Half of a ring that glows all round a delivery robot and shows its state; two make a ring, so 6,000 a year. Datum: floor and body axis, mm.

The light comes from an LED strip facing outward at radius 227, z 240 to 250. Single LEDs should not show as dots. The part sits on an aluminium deck of radius 233, top face at z 258, where 4.2 mm screws go down at radius 217, at −72, 0 and 72 degrees from the middle of the half.

Above it, from z 261.5, begins a shell with outside radius 238 and inside radius 235; no light or water should pass straight through that joint. Below it a bumper skirt ends at z 228.5. The skirt's belly has a radius of 245 and moves in by 2.5 when hit, and it must still be the first thing to touch.

The half ring has to scatter light and hold a clean edge against its neighbours, so it is moulded in opal acrylic. Its wall is about 3 mm thick and stands nearly 10 mm in front of the strip, which lets the light of neighbouring LEDs run together.

Outside, it runs from radius 241.5 at the bottom to 238 at the top, where it meets the shell. A pressed skirt still stands at 245 − 2.5 = 242.5, so the skirt touches first by 1 mm.

At the top the wall turns inward as a 3 mm ledge that lies on the deck and ends in three ears with 4.8 mm holes. A tongue, 2.2 mm wide at its root and 1.4 mm at its tip, rises 3 mm from the ledge behind the shell, with 1 mm of play; it covers the joint against light and splashes.

Each end stops 0.15 mm short of the middle plane, which leaves 0.3 mm between two halves. The holes let each half shift by (4.8 − 4.2) / 2 = 0.3 mm on its screws, enough to close that gap, so the halves are set evenly apart before the screws are tightened; then they do not press on each other.

The part in OpenSCAD (millimetres):

```openscad
// Light arc.

$fn = 360;

WALL = 3;
RING_Z = 229;
WAIST_Z = 261;
SKIN_RING = 243;  // the skin's radius at RING_Z
SKIN_WAIST = 238;  // the skin's radius at WAIST_Z
RING_STEP = 1.5;  // the light ring's lower edge lies behind the skirt, so that a pressed bumper still leads
PLATE_T = 6;
DECK_Z = 252;
DECK_TOP = DECK_Z + PLATE_T;
RING_EARS = [-72, 0, 72];  // degrees from the middle of each arc
RING_SCREW_R = 217;
eps = 0.01;

low = SKIN_RING - RING_STEP;
high = SKIN_WAIST;
lip = high - WALL - 1;

// Puts its children so many degrees from the middle of the half, which lies toward -y.
module around(radius, angle) {
    rotate([0, 0, angle]) translate([0, -radius, 0]) children();
}

module ring() {
    rotate([0, 0, 180])
        rotate_extrude(angle = 180)
            polygon([
                [low, RING_Z], [high, WAIST_Z], [lip, WAIST_Z],
                [lip - 0.6, WAIST_Z + 3], [lip - 2, WAIST_Z + 3], [lip - 2.2, WAIST_Z],
                [lip - 6, WAIST_Z], [lip - 6, DECK_TOP],
                [high - 2.6, DECK_TOP], [low - WALL, RING_Z]
            ]);
}

module ear(angle) {
    translate([0, 0, DECK_TOP])
        linear_extrude(WAIST_Z - DECK_TOP)
            difference() {
                around(RING_SCREW_R + 3, angle)
                    offset(r = 2) square([14 - 2 * 2, 20 - 2 * 2], center = true);
                around(RING_SCREW_R, angle) circle(r = 2.4);
            }
}

difference() {
    union() {
        ring();
        for (angle = RING_EARS) ear(angle);
    }
    // a small gap between the two halves
    translate([-300, -0.15, 0]) cube([600, 10.15, 300]);
}
```
